A lid in the back of a survey drone is hooked in by a tongue at its rear end and held down by a single M4 screw, 62 mm behind its front edge, and this part gives that screw something to bite on. It stands on the removable electronics tray below, a 3 mm plate whose underside is the datum. The lid's screw boss ends 51.1 mm above it, and the screw reaches 7 mm further down. On the tray, a radio's side is 10 mm ahead of the screw's axis and an autopilot's 8 mm behind it. The air at 35 m/s lifts the whole lid with about 13 N, and the screw is undone at every service, so its thread must last. The part has to leave with the tray. 120 are needed a year.

The pull is small. What counts is a lasting thread at the right height in an 18 mm gap. A 10 mm round post leaves 5 mm to the radio and 3 mm to the autopilot.

It comes up through the tray from below, and an 18 mm flange, 2 mm thick, bears on the underside. The lid's pull therefore presses the flange against the plate and does not load the adhesive alone. The post ends 51.1 mm above the flange, right under the lid's boss.

It is sintered from PA12, which needs no mould at 120 a year. Nylon threads would wear, so the top takes a melted-in brass M4 insert. Its 5 mm bore runs right through, which lets the powder out and gives the screw's end free room. The top edge has a 0.5 mm chamfer, which leads the post through the tray's hole.

CAD program (CadQuery, mm):

```python
"""Hatch post. Its flange lies under the avionics tray, at its origin."""

import math
import cadquery as cq

PANEL_Y, TIP_Y = 600, 1680  # the outer panels part at PANEL_Y
EDGE = 0.7  # half the thickness of a trailing edge
HULL = [(0, 4, -4, -10, -7, 2, 2), (4, 15, -1, -14, -7, 2, 2), (14, 30, 3, -20, -7, 2.1, 2), (35, 48, 8, -34, -8, 2.3, 2), (65, 62, 13, -53, -9, 2.6, 2.1),
        (105, 71, 16, -78, -10, 2.8, 2.3), (155, 75, 17, -106, -10, 3, 2.7), (205, 76, 17, -124, -10, 3, 3.4), (250, 76, 17, -127, -10, 3, 3.7), (310, 76, 17, -127, -10, 3, 3.7),
        (452, 76, 17, -127, 0, 3, 3.7), (670, 76, 17, -127, 0, 3, 3.7), (720, 76, 16, -127, -15, 3.1, 3.6), (790, 73, 12, -125, -32, 3.2, 3.4),
        (850, 65, 4, -118, -39, 3.2, 3.1), (900, 55, -6, -108, -46, 3, 2.8), (935, 43, -16, -95, -52, 2.7, 2.5), (953, 32, -26, -84, -55, 2.3, 2.2), (961, 20, -35, -75, -55, 2, 2)]
PARTING = [(180, -10), (310, -10), (452, 0), (670, 0), (720, -15), (790, -32), (850, -39), (900, -46)]
WING = [(0, 262, 735, 42, 5), (70, 296, 720, 41, 5), (110, 335, 706, 39, 5), (160, 376, 691, 36.5, 5.5), (220, 410, 677, 34.5, 6), (300, 432, 667, 33, 6),
        (400, 444, 665, 32, 6), (500, 453, 667, 31.5, 6), (PANEL_Y, 461, 670, 31, 6)]
WING_TIP = (TIP_Y, 556, 697, 19.5, 4)
PLATE = 3
DECK_Z = -40.5
REAR_HATCH = (690, 866, 48, 752, 1)
HATCH_BOSS = 5.5
HATCH_POST = 10  # it stands on the avionics tray and takes the rear hatch's screw, so that the whole opening is free


def along(rows, x):
    """The row at x, on curves that pass through the given rows and never overshoot them."""
    k = max(0, min(sum(r[0] <= x for r in rows) - 1, len(rows) - 2))
    a, b = rows[k], rows[k + 1]
    h, t, out = b[0] - a[0], (x - a[0]) / (b[0] - a[0]), [x]
    for i in range(1, len(a)):
        rate = [(rows[j + 1][i] - rows[j][i]) / (rows[j + 1][0] - rows[j][0]) for j in (max(k - 1, 0), k, min(k + 1, len(rows) - 2))]
        p, q = (2 * u * v / (u + v) if u * v > 0 else 0 for u, v in zip(rate, rate[1:]))
        out.append((1 + 2 * t) * (1 - t) ** 2 * a[i] + t * (1 - t) ** 2 * h * p + t * t * (3 - 2 * t) * b[i] + t * t * (t - 1) * h * q)
    return out


def oval_z(rows, x, y):
    """Height of the upper face over x, y."""
    _, half, top, _, mid, above, _ = along(rows, x)
    return mid + (top - mid) * (1 - abs(y / half) ** above) ** (1 / above)


def foil_z(s, thick, camber, side):
    """Height of the upper (side 1) or lower (side -1) face at the part s of the chord."""
    line = camber * (s * (0.8 - s) / 0.16 if s < 0.4 else (0.2 + 0.8 * s - s * s) / 0.36)
    return line + side * (5 * thick * (0.2969 * math.sqrt(s) - 0.126 * s - 0.3516 * s ** 2 + 0.2843 * s ** 3 - 0.1036 * s ** 4) + EDGE * s)


def parting_z(x):
    return along(PARTING, x)[1]


def wing_row(y):
    if abs(y) <= PANEL_Y:
        return along(WING, abs(y))[1:]
    return along([WING[-1], WING_TIP], abs(y))[1:]


def wing_z(x, y, side):
    le, te, thick, camber = wing_row(y)
    return foil_z((x - le) / (te - le), thick, camber, side) + parting_z(x) * (abs(y) < PANEL_Y)


def deck_z(x, y=0):
    """Height of the fuselage's back."""
    le, te = wing_row(y)[:2]
    return max(oval_z(HULL, x, y), wing_z(x, y, 1) if le < x < te else -99)


r, high = HATCH_POST / 2, deck_z(REAR_HATCH[3]) - HATCH_BOSS - DECK_Z + PLATE / 2

result = (
    cq.Workplane("XZ")
    .polyline([(2.5, -2), (r + 4, -2), (r + 4, 0), (r, 0), (r, high - 0.5), (r - 0.5, high), (2.5, high)])
    .close()
    .revolve(360, (0, 0, 0), (0, 1, 0))
)
```
